Please design the carrier that joins a 3.5-inch drive to the front of its server tray; 200,000 a year. Measure from the plane where the front unit seats, at mid-height and mid-width.

The drive is 101.6 mm wide, with 6-32 side holes 21 and 122.6 mm back and 6.7 mm up. Its connector end must stay open. The bay is 106 mm wide and its mouth 26.5 mm high. The front unit has two 2.5 mm screws at ±41.4 mm, needs earthed metal behind it, breathes 0.55 l/s through the middle 50 mm, and takes light 32.5 mm right, 6.4 mm down. Its foil fingers, above and below, need guarding in the gaps at ±13.8 and ±41.4 mm. Side fingers fold back at ±6.3 mm height and must be able to press flush.

Inside each side goes a 0.2 mm spring with 16 holes of 1.4 mm, in two rows of eight at 3.7 mm pitch, 81.1 to 107 mm back, 1.4 mm down and 10.6 mm up; its tongue works outward through the side, 54 to 91.5 mm back and 4.6 mm up. Wiring 0.4 mm thick runs along the right side to three contacts 144.5 mm back, centred 2.15 mm up, which reach in 2 mm from the bay's wall. A spring clip round the right side's tip backs the wiring there; it snaps into two notches, 2 mm long and centred 141.5 mm back, in the tip's upper and lower edges. Seating takes 60 N.

The width decides the sheet. Between drive and bay there are 2.2 mm a side; 1.2 mm steel leaves 0.3 outside and 0.7 inside. So the part is a U of DC01, made in a progressive die and zinc plated, which also gives the earthed face.

Embossed lands 0.55 mm high meet the drive at its screws and keep it off wiring and fixings. Their hollows take the countersunk heads. The springs sit on 1.2 mm pegs half-sheared from the rails and staked, so no rivets are needed. Each tongue gets a window 37.5 × 8.6 mm.

Forty-two hexagons, 3.8 mm across, leave webs of one sheet thickness and pass the air at about 1 m/s. Eight tabs, 1.8 mm wide, fold back from the cross wall between the foil fingers. Slots in the rails take the tips of the side fingers.

At the right rail's tip an open-ended slot, 8 mm high, lets the contacts run in without touching earthed metal. Both tips are narrower than the rails, which helps them enter the bay.

CAD program (CadQuery, mm):

```python
"""Frame."""

from math import cos, radians
import cadquery as cq

HEIGHT, GAP, LENGTH = 25.4, 103, 150
DRIVE_W, DRIVE_H, DRIVE_PLAY = 101.6, 26.1, 0.3  # SFF-8301; the drive lies midway between the finger rows
SHEET, BEND_R, WALL_H = 1.2, 0.6, 21.8
INSIDE, OUTSIDE, TOP = GAP / 2, GAP / 2 + SHEET, HEIGHT / 2
CORNER = SHEET + BEND_R
SHOULDER_Y, STEP_Y, TAIL_Z = -3, -100, -7.2
KEY_Y, KEY_DEPTH = -131.5, 1.2  # step in the right rail's edge
NICK_D, NICKS = 1.6, {-1: (-52.5, -139), 1: (-56.5,)}  # small notches in the rails' upper edges
DRIVE_HOLES = [(-21 - 101.6 * i, DRIVE_H / 2 - 6.35) for i in range(2)]
DRIVE_HOLE_D, SINK_D = 3.8, 5
LAND_D, LAND_H = 6.5, (GAP - DRIVE_W - DRIVE_PLAY) / 2  # embossed lands hold the drive off clip, wiring and pegs
GUARD_W, GUARD_L = 1.8, 1.8  # tabs that guard the fingers
VENT_X = 24.6
VENT_PITCH = 5
VENT_COLUMNS = 12
FRAME_VENT_AF = VENT_PITCH - SHEET  # webs of one thickness
VENTS = [(VENT_X - c * VENT_PITCH * cos(radians(30)), (r - 1 - c % 2 / 2) * VENT_PITCH)
         for c in range(VENT_COLUMNS) for r in range(3 + c % 2)]
SCREW_X = 41.4
SCREW_HOLE_D = 2.9
SCREWS = [(-SCREW_X, 0), (SCREW_X, 0)]
LEAF_T, LEAF_Z, LEAF_W, LEAF_SLIT = 0.2, 4.6, 7.4, 0.6
PAD_Y = -109
LEAF_WINDOW = (-72.75, LEAF_Z, 37.5, LEAF_W + 2 * LEAF_SLIT)
PEG_D, PEG_H, PEG_HOLE_D, PEG_HEAD_D = 1.2, 0.7, 1.4, 1.8
PEG_HEAD_H = (PEG_D**2 * PEG_H - PEG_HOLE_D**2 * LEAF_T) / PEG_HEAD_D**2  # what is left of a staked peg once it fills its hole
PEGS = [(2 + 3.7 * i, side * 6) for i in range(8) for side in (-1, 1)]
RAIL_PEGS = [(PAD_Y + y, LEAF_Z + z) for y, z in PEGS]
FINGERS = 11
FINGER_PITCH = 9.2
SLITS = [(i + 1 - FINGERS / 2) * FINGER_PITCH for i in range(FINGERS - 1)]
GUARDS = SLITS[::3]
SIDE_FINGER_Z = 6.3
SIDE_SLOTS = [(-5.35, side * SIDE_FINGER_Z, 4.1, 5.4) for side in (-1, 1)]
LAMP_X = 32.5
LAMP_Z = -6.4
LAMP_WINDOW = (8.6, 4.4)
TIP_Z, SLOT_Y, SLOT_H = (TOP - KEY_DEPTH + TAIL_Z) / 2, -140, 8
CLIP_LEG = 7.6
CLIP_NOTCHES = [(CLIP_LEG + 0.9 - LENGTH, z, 2, 4) for z in (TAIL_Z, TOP - KEY_DEPTH)]


def outline(corners):
    """A polygon; a third number rounds its corner."""
    points = [c[:2] for c in corners]
    sketch = cq.Sketch().polygon(points + points[:1])
    for x, y, *radius in corners:
        if radius:
            corner = cq.selectors.NearestToPointSelector((x, y, 0))
            sketch = sketch.reset().vertices(corner).fillet(radius[0])
    return sketch.reset()


def window(length, height):
    """A rectangle with rounded corners."""
    return cq.Sketch().rect(length, height).vertices().fillet(0.6).reset()


def folded(workplane, leg, lip, width):
    """Half of a bent strip: a leg along x, a bend and a lip down -y."""
    bend = cos(radians(45))
    return (
        workplane.moveTo(0, 0)
        .lineTo(leg, 0)
        .threePointArc((leg + CORNER * bend, CORNER * (bend - 1)), (leg + CORNER, -CORNER))
        .lineTo(leg + CORNER, -CORNER - lip)
        .lineTo(leg + BEND_R, -CORNER - lip)
        .lineTo(leg + BEND_R, -CORNER)
        .threePointArc((leg + BEND_R * bend, BEND_R * bend - CORNER), (leg, -SHEET))
        .lineTo(0, -SHEET)
        .close()
        .extrude(width / 2, both=True)
    )


def rail_outline(side):
    tip_z = TOP - KEY_DEPTH * (side > 0)
    key = [(KEY_Y, TOP, 0.6), (KEY_Y - KEY_DEPTH, tip_z, 0.6)] if side > 0 else []
    high, low = TIP_Z + SLOT_H / 2, TIP_Z - SLOT_H / 2
    slot = [(-LENGTH, high, 1), (SLOT_Y, high, 0.6), (SLOT_Y, low, 0.6), (-LENGTH, low, 1)] if side > 0 else []
    return [(-CORNER, WALL_H / 2), (SHOULDER_Y, WALL_H / 2, 0.6), (SHOULDER_Y, TOP, 0.6), *key,
            (-LENGTH, tip_z, 2), *slot, (-LENGTH, TAIL_Z, 2), (STEP_Y - 2, TAIL_Z, 1), (STEP_Y, -TOP, 1),
            (SHOULDER_Y, -TOP, 0.6), (SHOULDER_Y, -WALL_H / 2, 0.6), (-CORNER, -WALL_H / 2)]


def rail_windows(side):
    return [LEAF_WINDOW, *SIDE_SLOTS] + CLIP_NOTCHES * (side > 0)


staked = True

# The front wall, its lips reaching back to the rails' shoulders
frame = folded(cq.Workplane("XY"), INSIDE - BEND_R, -SHOULDER_Y - CORNER, WALL_H).mirror("YZ", union=True)
for x in GUARDS:
    guard = folded(cq.Workplane("ZY", origin=(x, 0, 0)), WALL_H / 2, GUARD_L, GUARD_W)
    frame = frame.union(guard.mirror("XY", union=True))

front = cq.Workplane("XZ")
frame = (
    frame.cut(front.pushPoints(VENTS).polygon(6, FRAME_VENT_AF / cos(radians(30))).extrude(SHEET))
    .cut(front.pushPoints(SCREWS).circle(SCREW_HOLE_D / 2).extrude(SHEET))
    .cut(front.pushPoints([(LAMP_X, LAMP_Z)]).placeSketch(window(*LAMP_WINDOW)).extrude(SHEET))
)

for side in (-1, 1):
    inner = cq.Workplane("YZ", origin=(side * INSIDE, 0, 0))
    outer = cq.Workplane("YZ", origin=(side * OUTSIDE, 0, 0))
    rail = inner.placeSketch(outline(rail_outline(side))).extrude(side * SHEET)
    for y, z, length, height in rail_windows(side):
        rail = rail.cut(inner.pushPoints([(y, z)]).placeSketch(window(length, height)).extrude(side * SHEET))
    rail = rail.cut(inner.pushPoints([(y, TOP) for y in NICKS[side]]).circle(NICK_D / 2).extrude(side * SHEET))
    frame = frame.union(rail)

    for y, z in DRIVE_HOLES:
        land, pit = [
            cq.Solid.makeCone(LAND_D / 2 + LAND_H, LAND_D / 2, LAND_H,
                              pnt=cq.Vector(side * x, y, z), dir=cq.Vector(-side, 0, 0))
            for x in (INSIDE, OUTSIDE)
        ]
        frame = frame.union(cq.Workplane(obj=land)).cut(cq.Workplane(obj=pit))
    sink_plane = cq.Plane(origin=(side * (OUTSIDE - LAND_H), 0, 0), xDir=(0, 1, 0), normal=(side, 0, 0))
    frame = (
        frame.copyWorkplane(cq.Workplane(sink_plane))
        .pushPoints([(y, side * z) for y, z in DRIVE_HOLES])
        .cskHole(DRIVE_HOLE_D, SINK_D, 90, depth=SHEET)
    )

    # Half-sheared pegs, staked over the leaf: a pit outside, a peg inside
    frame = frame.cut(outer.pushPoints(RAIL_PEGS).circle(PEG_D / 2).extrude(-side * PEG_H))
    for diameter, start, height in [(PEG_HOLE_D, 0, LEAF_T), (PEG_HEAD_D, LEAF_T, PEG_HEAD_H)] if staked else [(PEG_D, 0, PEG_H)]:
        pegs = (
            cq.Workplane("YZ", origin=(side * (INSIDE - start), 0, 0))
            .pushPoints(RAIL_PEGS)
            .circle(diameter / 2)
            .extrude(-side * height)
        )
        frame = frame.union(pegs)

result = frame
```
